This side arm supports the undriven end of a drone camera's pitch axis, and stops the camera at both ends of its travel. Datum: the pitch axis, with x outwards from the camera's middle and y to the rear. The arm bolts to a bridge face at x 16.4 with two 1.4 mm screws at y 12, z ±3.6. A 5 x 8 x 2.5 mm ball bearing sits on the axis, with its outer face at x 16.4. The camera's body, 20.6 mm across, ends at x 12.1; from it a lug stands out to x 15.8, between 6.2 and 8.4 mm radius and 20° wide. It points to the rear at mid-travel and must stop 85° to either side. Wires come out through the bearing and return at y 10.6 to 12.8. A cover with two 1.2 mm pegs at (y −5, z ±5) goes on outside. Motor torque reaches 3 mN m; 60,000 a year.

Bearing seat, stops and dust skirt all face the camera, so one PC-ABS moulding can form them on one side of a 1.2 mm web.

The bearing is pressed into a 7.96 mm bore, 0.04 mm tight, with a 0.3 mm lead-in. A 7 mm hole through the web leaves a lip for the outer ring, and lets the wires out. The seat's wall is about 1.2 mm.

Two stop blocks start 95° to either side of the rear: 85° of travel and half the lug's 20°. They begin at the bearing's boss and reach out to the skirt, which braces them. At about 7.3 mm radius, 3 mN m presses with only 0.4 N.

The skirt, 20.6 mm across like the camera, ends 0.3 mm from it and hides the gap. Behind it the web runs on to y 14.4, with two 1.6 mm screw holes and a slot for the wires between them. Two 1.3 mm holes take the cover's pegs.

CAD program (CadQuery, mm):

```python
"""Idle yoke arm, with the idle bearing's seat and the two pitch stops."""

import math
import cadquery as cq

THIN = 1.2
DRAFT = 0.6
LEAN = math.tan(math.radians(DRAFT))
LEAD_IN = 0.3
PITCH_RANGE = (-40, 130)
PITCH_LUG = 10
IDLE_BEARING, BEARING_GRIP, CABLE_SLOT = (5, 8, 2.5), 0.04, (10.6, 12.8, 1.7)  # MR85 and its interference; the slot's ends and half width
BARREL_R, BARREL_HALF, YOKE_WEB, YOKE_END, YOKE_HALF_H = 10.3, 12.1, 16.4, 14.4, 7.5
YOKE_SCREWS = [(12, 3.6), (12, -3.6)]


def polar(r, angle):
    return r * math.cos(math.radians(angle)), r * math.sin(math.radians(angle))


def sector(r0, r1, start, end):
    """A lug or notch whose two flanks run to the axis."""
    return [polar(r0, start), polar(r1, start), polar(r1, end), polar(r0, end)]


def along(x):
    """A workplane across the pitch axis: sketches in (y, z), depths in x."""
    return cq.Workplane("YZ", origin=(x, 0, 0))


def keyhole(r, half):
    return (
        along(YOKE_WEB)
        .circle(r)
        .extrude(THIN)
        .union(along(YOKE_WEB).rect(YOKE_END - YOKE_HALF_H + half, 2 * half, centered=(False, True)).extrude(THIN))
        .edges("|X and (not >Y)")
        .fillet(6)
    )


def yoke_side():
    """The web and its skirt, with the holes for the screws, the wires and the cover's pegs."""
    front, rear, half = CABLE_SLOT
    rim = YOKE_WEB + THIN
    skirt = (
        cq.Workplane("XY")
        .polyline([
            (BARREL_HALF + 0.3, BARREL_R - 0.05),
            (YOKE_WEB, BARREL_R),
            (rim, BARREL_R),
            (rim, 8),
            (YOKE_WEB, 8),
            (YOKE_WEB, BARREL_R - 1.3),
            (BARREL_HALF + 0.3, BARREL_R - THIN),
        ])
        .close()
        .revolve(360, (0, 0, 0), (1, 0, 0))
    )
    slot = (
        along(YOKE_WEB)
        .center((front + rear) / 2, 0)
        .rect(rear - front, 2 * half)
        .extrude(THIN)
        .edges("|X")
        .fillet(0.5)
    )
    return (
        keyhole(BARREL_R - 0.5, YOKE_HALF_H)
        .union(skirt)
        .cut(along(YOKE_WEB).pushPoints(YOKE_SCREWS).circle(1.6 / 2).extrude(THIN))
        .cut(slot)
        .cut(along(YOKE_WEB).pushPoints([(-5, 5), (-5, -5)]).circle(1.3 / 2).extrude(THIN))
    )


PITCH_STOP = (PITCH_RANGE[1] - PITCH_RANGE[0]) / 2 + PITCH_LUG

_, outer, wide = IDLE_BEARING
depth = wide + LEAD_IN
mouth = YOKE_WEB - depth

# The bearing's seat, with draft towards its mouth
seat_r = (outer + 2 * THIN + 0.1) / 2
seat = cq.Solid.makeCone(seat_r, seat_r - depth * LEAN, depth, cq.Vector(YOKE_WEB, 0, 0), cq.Vector(-1, 0, 0))

# The pitch stops, drawn on the web's inner face and mirrored to the other side
stops = (
    cq.Workplane(cq.Plane(origin=(YOKE_WEB, 0, 0), xDir=(0, 1, 0), normal=(-1, 0, 0)))
    .polyline(sector(4.7, 9.5, PITCH_STOP, PITCH_STOP + 12))
    .close()
    .extrude(depth - 0.1, taper=DRAFT)
    .mirror("XY", union=True)
)

# The lead-in at the seat's mouth, at 45 degrees
lead_r = outer / 2 + LEAD_IN + 0.1
lead_depth = LEAD_IN + 0.2
lead_in = cq.Solid.makeCone(lead_r, lead_r - lead_depth, lead_depth, cq.Vector(mouth - 0.1, 0, 0), cq.Vector(1, 0, 0))

result = (
    yoke_side()
    .union(cq.Workplane(obj=seat))
    .union(stops)
    .cut(along(mouth).circle((outer - BEARING_GRIP) / 2).extrude(depth))
    .cut(cq.Workplane(obj=lead_in))
    .cut(along(YOKE_WEB).circle((outer - 1) / 2).extrude(THIN))
)
```
